The top of a 40 x 40 mm instrument body has to be closed against dirt and fingers, while one corner stays open for a moving part. Taking the centre of the top face as datum, the moving part fills everything below x = 2.5 and y = 3.5 and shifts by up to 0.15 mm; M1.6 threads, 4 mm deep, wait at (-18.1, 18.1), (18.1, 18.1) and (18.1, -18.1) for countersunk screws 4 mm long with 2.4 mm heads, and the user must reach two M3 socket bolts with 5.5 mm heads at (16.2, -7.5) and (5.5, 16.2) with the cover on. It carries no load, must stay below the moving part's top, 2.5 mm above the datum, and is wiped with isopropanol; 600 are needed a year.

With no load to carry, the cover can be as thin as its screws allow. A 90° countersink for a 2.4 mm head in a 1.7 mm hole is 0.35 mm deep, so a 0.8 mm sheet keeps a 0.45 mm land under each head and leaves 3.2 mm of screw for the body. It also stays well below the moving part's top.

The outline is the full 40 mm square less the open corner, cut at x = 3 and y = 4. That leaves 0.5 mm to the moving part, over three times its largest shift. The inside corner has a 0.5 mm radius for the cutter.

Two 6.4 mm holes let the M3 heads pass, so the user never removes the cover.

It is milled from 6061-T6 sheet taped to a plate, which needs no tooling, then anodised to stand wiping. The upper edges are broken by 0.2 mm.

The model, in OpenSCAD:

```openscad
// Lid.

$fn = 96;
eps = 0.01;

SIZE = 40;
HALF = SIZE / 2;
EDGE = 0.2;
GAP = 0.5;
BOLTS = [[16.2, -7.5], [5.5, 16.2]];
LID_T = 0.8;
LID_R = 0.5;
LID_HOLE_D = 6.4;
LID_SCREW_HOLE = 1.7;
LID_SCREW_AT = 18.1;
LID_SCREWS = [for (p = [[-1, 1], [1, 1], [1, -1]]) p * LID_SCREW_AT];
SMALL_HEAD = 2.4;
CAP = [22.5, 23.5];
WINDOW = [CAP[0] + GAP - HALF, CAP[1] + GAP - HALF];

// A straight cutter through the lid.
module bore(r) {
    translate([0, 0, -eps])
        cylinder(r = r, h = LID_T + 2 * eps);
}

// A 45 degree cutter that widens a bore by edge at the top face.
module flare(r, edge) {
    translate([0, 0, LID_T - edge])
        cylinder(r1 = r, r2 = r + edge + eps, h = edge + eps);
}

// Stretches a round cutter over the window, past the two outer sides.
module over_window() {
    hull()
        for (x = [-HALF - 1, WINDOW[0] - LID_R], y = [-HALF - 1, WINDOW[1] - LID_R])
            translate([x, y, 0])
                children();
}

module plate() {
    hull() {
        translate([-HALF, -HALF, 0])
            cube([SIZE, SIZE, LID_T - EDGE]);
        translate([-HALF + EDGE, -HALF + EDGE, 0])
            cube([SIZE - 2 * EDGE, SIZE - 2 * EDGE, LID_T]);
    }
}

module lid() {
    difference() {
        plate();

        over_window() bore(LID_R);
        over_window() flare(LID_R, EDGE);

        for (p = BOLTS)
            translate(p) {
                bore(LID_HOLE_D / 2);
                flare(LID_HOLE_D / 2, EDGE);
            }

        for (p = LID_SCREWS)
            translate(p) {
                bore(LID_SCREW_HOLE / 2);
                flare(LID_SCREW_HOLE / 2, (SMALL_HEAD - LID_SCREW_HOLE) / 2);
            }
    }
}

lid();
```
